Two signal sockets in each Type 2 charging connector, 40,000 a year, meet the car's 3 mm pins 10,000 times; one carries 12 mA at 12 V from a 0.5 mm² core, and the other is soldered to a coding resistor. With the rear face of the socket's seated collar as datum, the insulator has a flat shoulder 1 mm forward in a 7.2 mm recess, then a lead-in cone to 2.5 mm and a bore narrowing from 5.5 to 5.2 mm, and the pin must first be gripped 17 mm forward so that the pilots make last. A retainer with a 4 mm hole presses on the datum face, a 4 × 1 mm O-ring has to keep water from passing along the socket, and all seven sockets together may take 80 N to plug in.

At 12 mA heating is no issue; the socket needs a light, lasting grip and a seal. It is turned from phosphor bronze, which stays springy, and silver plated.

Two crossed slits, 0.6 mm wide and 12 mm long, make four fingers. Their land is bored 2.8 mm, so a 3 mm pin opens each by 0.1 mm. The strain is about 3 × 0.52 × 0.1 / 10² = 0.16%, low enough to repeat. Behind the short land the bore widens to 3.2 mm and clears the pin, which keeps friction down.

The O-ring's groove is 4 mm across and lies beyond the lead-in cone. There the ring is squeezed from 1 to about 0.74 mm. A 5.2 mm neck behind it stops it backing into the cone. The pin bore ends blind before the groove, so water cannot run through the middle.

The 3 mm barrel passes the retainer and takes the core in a 1.2 mm hole.

The model, in FreeCAD:

```python
"""Pilot contact."""

import FreeCAD as App
import Part
from FreeCAD import Vector
from math import radians, tan

WELL_DEPTH = 35.5
NOSE_FLOOR = 4
NOSE_TIP = -NOSE_FLOOR - WELL_DEPTH
SIGNAL = dict(tube=9.3, pin=3, sleeve=4.5, collar=7, barrel=3, core=1.2, tip=NOSE_TIP + 22, socket=12.5, relief=10, slit=12, ring=(4, 1))
COLLAR_T, BARREL_L, CORE_L, SLIT_W, LAND_L, PINCH, RING_ROOM = 1, 14, 9, 0.6, 3, 0.1, 0.5
RING_LEAD_L = 1.5
SLEEVE_ROOM = 0.7


def turned(*points):
    """Revolves a profile of (r, z) points."""
    corners = [Vector(r, 0, z) for r, z in points]
    profile = Part.Face(Part.makePolygon(corners + corners[:1]))
    return profile.revolve(Vector(0, 0, 0), Vector(0, 0, 1), 360)


def contact(pin, sleeve, collar, barrel, core, tip, socket, relief, slit, ring, **_):
    """Four fingers pinch the pin with a short land; behind it the bore clears the pin. Then O-ring groove, a neck that backs the ring, collar and crimp barrel."""
    land, clear, point, neck = pin / 2 - PINCH, pin / 2 + PINCH, tan(radians(20)), -COLLAR_T - RING_LEAD_L
    groove, backing = neck - ring[1] - RING_ROOM, (sleeve + SLEEVE_ROOM) / 2
    bore = [(0, socket + land * point), (land, socket), (land, relief), (clear, relief), (clear, LAND_L + 1), (land, LAND_L), (land, 0.5), (land + 0.5, 0)]
    sleeve_contact = turned(
        *[(r, tip + depth) for r, depth in bore], (sleeve / 2, tip), (sleeve / 2, groove), (ring[0] / 2, groove), (ring[0] / 2, neck), (backing, neck), (backing, -COLLAR_T),
        (collar / 2, -COLLAR_T), (collar / 2, 0), (barrel / 2, 0), (barrel / 2, BARREL_L), (core / 2, BARREL_L), (core / 2, BARREL_L - CORE_L), (0, BARREL_L - CORE_L - core / 2 * point))
    for length, width in ((collar, SLIT_W), (SLIT_W, collar)):
        sleeve_contact = sleeve_contact.cut(Part.makeBox(length, width, slit, Vector(-length / 2, -width / 2, tip)))
    return sleeve_contact.removeSplitter()


result = contact(**SIGNAL)
Part.show(result)
```
